The base of our robot arm is open underneath, so that fitters can reach the screws of its first joint. Once the arm is built, this opening must be shut against dust and vermin.

The opening is 196 mm across. Round it runs a flat machined ring that faces down, from 196 to 226 mm in diameter, 7 mm above the floor. The base is cast iron and can be tapped anywhere on that ring. The arm stands on four pads further out, and nothing else may touch the floor.

The cover carries its own weight and perhaps a few newtons of slack cable. It is taken off only when the arm is lifted. Indoor use, 0 to 45 °C. We need 300 a year.

A flat disc is enough, since the load is next to nothing and the seat is flat. I cut it by laser from 2 mm DC01 sheet, which needs no tool, then tumble the edges and powder-coat it.

The diameter is 224 mm, which leaves 1 mm all round inside the 226 mm ring and covers the 196 mm opening by 14 mm on each side. Four 4.5 mm holes on a 212 mm circle take M4 button-head screws into the ring.

The height decides the screw type. The sheet's underside is 7 − 2 = 5 mm above the floor, and an M4 button head stands 2.2 mm proud, which leaves 2.8 mm. A cap head of 4 mm would leave only 1 mm over an uneven floor. The disc weighs about 0.6 kg, so one fitter can hold it up with one hand. There is no gasket, as the opening faces down and nothing splashes it.

CAD program (build123d, mm):

```python
"""Bottom cover. z = 0 is the face that lies against the base's ring, 7 mm above the floor, and z points down to the floor."""

import math
from typing import NamedTuple
from build123d import *

PITCH = {3: 0.5, 4: 0.7, 5: 0.8, 6: 1, 8: 1.25, 10: 1.5, 16: 2}
CLEARANCE = {3: 3.4, 4: 4.5, 5: 5.5, 6: 6.6, 8: 9, 10: 11}
SUNK_HEAD, POINT = 2.24, 140  # head of ISO 10642 in diameters; drill point angle
GASKET_GAP = 0.8


def under(z, x=0, y=0):
    return Plane((x, y, z), (1, 0, 0), (0, 0, -1))


def bolt_circle(count, pcd, start=0):
    angles = [math.radians(start + 360 * k / count) for k in range(count)]
    return [(pcd / 2 * math.cos(a), pcd / 2 * math.sin(a)) for a in angles]


class Holes(NamedTuple):
    """Equal holes in a face whose z points out of the metal. kind: through, blind, flat or reamed."""
    face: Plane
    spots: list
    d: float
    depth: float
    kind: str = "through"
    thread: int = 0
    thread_depth: float = 0
    sink: float = 0


def threads(face, spots, d, depth, through=False):
    drilled = depth if through else math.ceil(depth + 2 * PITCH[d])
    return Holes(face, spots, round(d - PITCH[d] + 0.01, 1), drilled, "through" if through else "blind", d, depth)


class Screws(NamedTuple):
    """Equal screws. face is that of the tapped piece, z toward the heads; grip is what they clamp."""
    face: Plane
    spots: list
    d: int
    length: float
    grip: float
    standard: str = "ISO4762"

    def tapped(self, face=None, through=0):
        depth = through or math.ceil(self.length - self.grip + 1.6 * PITCH[self.d])
        return threads(face or self.face, self.spots, self.d, depth, bool(through))

    def under_gasket(self):
        """Their threads, where a gasket lies between the face and the tapped piece."""
        return self._replace(grip=self.grip + GASKET_GAP).tapped(self.face.offset(-GASKET_GAP))

    def clear(self, face=None):
        sink = round(SUNK_HEAD * self.d, 1) if self.standard == "ISO10642" else 0
        return Holes((face or self.face).offset(self.grip), self.spots, CLEARANCE[self.d], self.grip, sink=sink)


def outline(corners):
    """A polygon; a third number rounds that corner."""
    points = [c[:2] for c in corners]
    turn = sum(a[0] * b[1] - a[1] * b[0] for a, b in zip(points, points[1:] + points[:1]))
    with BuildSketch() as shape:
        Polygon(*(points if turn > 0 else points[::-1]), align=None)
        for x, y, *radius in corners:
            if radius:
                fillet(shape.vertices().sort_by_distance((x, y, 0))[0], radius[0])
    return shape.sketch


def round_outline(d, x=0, y=0):
    with BuildSketch() as shape:
        with Locations((x, y)):
            Circle(d / 2)
    return shape.sketch


def turned(profile, face=Plane.XY):
    """A solid of revolution about the face's z, from corners (r, z)."""
    with BuildPart() as part:
        revolve(Plane.XZ * outline(profile), Axis.Z)
    return face.location * part.part


def drill(*patterns):
    for h in patterns:
        r, major = h.d / 2, (h.thread or h.d) / 2
        mouth = [(h.sink / 2, 0), (major, major - h.sink / 2)] if h.sink else [(major, 0)]
        step = [(major, -h.thread_depth), (r, -h.thread_depth)] if 0 < h.thread_depth < h.depth else []
        point = r / math.tan(math.radians(POINT / 2)) if h.kind in ("blind", "reamed") else 0
        cutter = turned([(0, 0), *mouth, *step, (r if step else major, -h.depth), (0, -h.depth - point)])
        add([h.face.location * Pos(*spot) * cutter for spot in h.spots], mode=Mode.SUBTRACT)


BOTTOM_D, BOTTOM_T, BOTTOM_SEAT = 224, 2, 7
BOTTOM_SCREWS = Screws(under(BOTTOM_SEAT), bolt_circle(4, 212), 4, 8, BOTTOM_T, "ISO7380")


def flat_piece(shape, thickness, *holes):
    with BuildPart() as piece:
        extrude(shape, amount=thickness)
        drill(*holes)
    return piece.part


result = flat_piece(round_outline(BOTTOM_D), BOTTOM_T, BOTTOM_SCREWS.clear(Plane.XY))
```
